- Job: one pole through which a driverless carrier takes its charge. The carrier drives forward onto a sprung contact in the floor, which slides on from the edge and works 10 to 20 mm above the floor.
- Carrier plate: 3 mm thick, underside 23 mm above the floor, with a 14 mm hole.
- Insulators: one on each side of the plate, each 2 mm thick between plate and contact, 28 mm outside, bore 10.2 mm.
- Cable: a ring terminal with an M5 eye, above the plate. Current must pass into it directly, metal on metal.
- Current: 36 A for an hour at a time.
- Surroundings: dry, dusty hall, close to the floor.
- Quantity: 200 a year.

The piece has to carry 36 A, wipe well and clamp itself through an insulated plate. Copper, turned from bar and silver plated, keeps the resistance low where the floor contact rubs.

A 24 mm head, 6 mm thick, puts the wiping face at 23 - 2 - 6 = 15 mm above the floor, the middle of the working range. Its rim has a 5.5 mm chamfer at 45 degrees for the sprung contact to ride on. The free contact stands at 20 mm above the floor: a 2 mm chamfer would reach only 17, and the contact would strike the upright rim 3 mm above it. This one reaches 15 + 5.5 = 20.5 mm and leaves a wiping face 24 - 2 x 5.5 = 13 mm across.

The 10 mm shank fits the insulators' bore and is threaded M10 over its last 10 mm. Insulators and plate take 7 mm and a thin nut 5, so a 14 mm shank stands 2 mm clear. The terminal is screwed to that end by an M5 thread, 8 mm deep, and touches copper, not the nut. Around this thread about 33 mm² of copper is left: 36/33 = 1.1 A/mm², which stays cool.

The model, in build123d:

```python
"""Charge contact. A nut on its M10 shank holds it; the lug is screwed to its end, metal on metal.
Drawn upside down, its wiping face up; origin on the head's seat, which is 21 mm above the floor."""

from build123d import *

Z = Vector(0, 0, 1)
PITCH = {3: 0.5, 4: 0.7, 5: 0.8, 6: 1, 8: 1.25, 10: 1.5, 12: 1.75}
LEAD_IN = 0.5
THREAD_L = {4: 10, 5: 8, 6: 12}  # of blind threads
CONTACT_D = 24
CONTACT_H = 6
CONTACT_RAMP = 5.5  # chamfer at 45 degrees; it reaches 20.5 above the floor, and the free sprung contact stands at 20
CONTACT_SHANK = 10
CONTACT_L = 14


def rods(d, points, way, length, mode=Mode.ADD):
    """Cylinders that start at the points."""
    with Locations(*[Plane(p, z_dir=way) for p in points]):
        Cylinder(d / 2, length, align=(Align.CENTER, Align.CENTER, Align.MIN), mode=mode)


def holes(d, points, way, depth):
    rods(d, points, way, depth, Mode.SUBTRACT)


def drill_depth(m, depth):
    """How far the tap drill goes for a blind thread of this depth."""
    return depth + 2.5 * PITCH[m]


def tapped(m, points, way):
    """Blind threads, with the tap drill's run-on."""
    holes(m, points, way, THREAD_L[m])
    holes(round(m - PITCH[m], 1), points, way, drill_depth(m, THREAD_L[m]))


def outline(plane, points, radius=0):
    """A polygon, its corners rounded."""
    with BuildSketch(plane) as s:
        with BuildLine():
            Polyline(*points, close=True)
        make_face()
        if radius:
            fillet(s.vertices(), radius)
    return s.sketch


def lathe(points):
    """Half section (radius, height) of a round piece."""
    return outline(Plane.XZ, points)


r, c = CONTACT_D / 2, LEAD_IN
with BuildPart() as p:
    revolve(lathe([(0, -CONTACT_L), (CONTACT_SHANK / 2 - c, -CONTACT_L), (CONTACT_SHANK / 2, c - CONTACT_L), (CONTACT_SHANK / 2, 0),
                   (r, 0), (r, CONTACT_H - CONTACT_RAMP), (r - CONTACT_RAMP, CONTACT_H), (0, CONTACT_H)]), Axis.Z)
    tapped(5, [(0, 0, -CONTACT_L)], Z)

result = p.part
```
